A loom winds its cloth through an 08B chain (pitch 12.7, 7.75 between inner plates). The chain runs from the take-up roll's shaft to a slipping clutch with 17 teeth, set at 30 N m. Design the driving wheel. The take-up roll is 160 in diameter and the bare cloth roll 96; the cloth roll's surface must always want to run at least 4% faster, or the cloth goes slack. The shaft is 50 with a 14 x 9 x 40 key. From a spacer's end as datum, the wheel has 45 of shaft up to a 64 collar that holds it. The chain's middle plane lies at 5.6 and the key's middle at 22. It runs under 2 rpm in lint with little grease. 400 a year.

The lead fixes the tooth count. With 30 teeth the bare roll's surface runs at 96 x 30 / 17 = 169 against 160, a lead of 6%. With 29 it would be only 2%.

At the clutch's 30 N m this wheel carries 30 x 30 / 17 = 53 N m. The pitch radius is 60.7, so the chain pulls with about 870 N.

I turn the wheel from C45, broach the keyway and mill the teeth; at 400 a year that needs no special tooling. The teeth are 7.2 wide, from 2 to 9.2, so they sit in the chain's plane and enter its 7.75 gap. That leaves under 0.3 a side, and on square edges the inner plates could ride up when the two wheels are slightly out of line. So both sides of the teeth are turned back by 1.3 at the tips, with a radius of 13, which leaves about 1.6 a side where the plates come on.

The hub is 80 in diameter and fills the whole 45 between spacer and collar, so the collar holds it endwise without a set screw. It leaves 11 of steel over the keyway and stays about 15 inside the chain.

CAD program (FreeCAD, mm):

```python
"""Sprocket."""

import math
import FreeCAD as App
import Part
from FreeCAD import Vector

SIDES = (-1, 1)
KEY_PLAY = 0.05  # D10 keyways in hubs
JOURNAL_D = 50
SPROCKET_AT = 135
SPROCKET_END = 180
SPROCKET_FACES = (2, 9.2)
TOOTH_RELIEF = (1.3, 13)  # off each side at the tips, and its radius
CHAIN_PITCH = 12.7
SPROCKET_TEETH = (30, 17)


def polar(centre, radius, angle):
    return centre[0] + radius * math.cos(math.radians(angle)), centre[1] + radius * math.sin(math.radians(angle))


KEYS = {25: (8, 7, 4, 3.3, 40), 30: (8, 7, 4, 3.3, 40), 35: (10, 8, 5, 3.3, 50), 38: (10, 8, 5, 3.3, 50), 50: (14, 9, 5.5, 3.8, 40)}


def closed(runs, x):
    """A face across x, bounded by arcs of three points, joined by straight lines."""
    runs = [[Vector(x, y, z) for y, z in run] for run in runs]
    edges = []
    for run, following in zip(runs, runs[1:] + runs[:1]):
        edges.append(Part.Arc(*run).toShape())
        if run[-1].distanceToPoint(following[0]) > 1e-6:
            edges.append(Part.makeLine(run[-1], following[0]))
    return Part.Face(Part.Wire(edges))


def chain_radius(teeth):
    return CHAIN_PITCH / math.sin(math.pi / teeth) / 2


def boss(diameter, start, end):
    return Part.makeCylinder(diameter / 2, end - start, Vector(start, 0, 0), Vector(1, 0, 0))


def keyed_bore(diameter, start, end):
    """An H7 bore along x with its keyway up."""
    width, _, _, depth, _ = KEYS[diameter]
    keyway = Part.makeBox(end - start, width + KEY_PLAY, diameter / 2 + depth, Vector(start, -(width + KEY_PLAY) / 2, 0))
    return boss(diameter, start, end).fuse(keyway)


def turned_disc(start, end, tip):
    """A disc with both sides turned back toward the teeth's tips; its rim stands clear of them."""
    relief, radius = TOOTH_RELIEF
    foot = tip - math.sqrt(radius**2 - (radius - relief)**2)
    near = [Vector(*polar((start + radius, foot), radius, angle), 0) for angle in (180, 162, 144)]
    far = [Vector(*polar((end - radius, foot), radius, angle), 0) for angle in (36, 18, 0)]
    rim = [Part.Arc(*near).toShape(), Part.makeLine(near[-1], far[0]), Part.Arc(*far).toShape()]
    corners = [far[-1], Vector(end, 0, 0), Vector(start, 0, 0), near[0]]
    sides = [Part.makeLine(a, b) for a, b in zip(corners, corners[1:])]
    return Part.Face(Part.Wire(rim + sides)).revolve(Vector(0, 0, 0), Vector(1, 0, 0), 360)


def sprocket_teeth(teeth):
    """08B teeth: roller seats and rounded flanks."""
    radius, runs = chain_radius(teeth), []
    for k in range(teeth):
        angle = 360 * k / teeth
        seat = [polar(polar((0, 0), radius, angle), 4.35, angle + turn) for turn in (242, 180, 118)]
        flanks = [[polar((0, 0), radius + rise, angle + s * share * 360 / teeth) for rise, share in ((0.2, 0.385), (2.5, 0.435))] for s in SIDES]
        runs += [[*flanks[0][::-1], seat[0]], seat, [seat[-1], *flanks[1]]]
    start, end = SPROCKET_FACES
    outline = closed(runs, start - 1).extrude(Vector(end - start + 2, 0, 0))  # the disc trims both sides
    return outline.common(turned_disc(start, end, radius + 2.5))


part = sprocket_teeth(SPROCKET_TEETH[0])
part = part.fuse(boss(80, 0, SPROCKET_END - SPROCKET_AT))
part = part.cut(keyed_bore(JOURNAL_D, 0, SPROCKET_END - SPROCKET_AT))

result = part.removeSplitter()
Part.show(result)
```
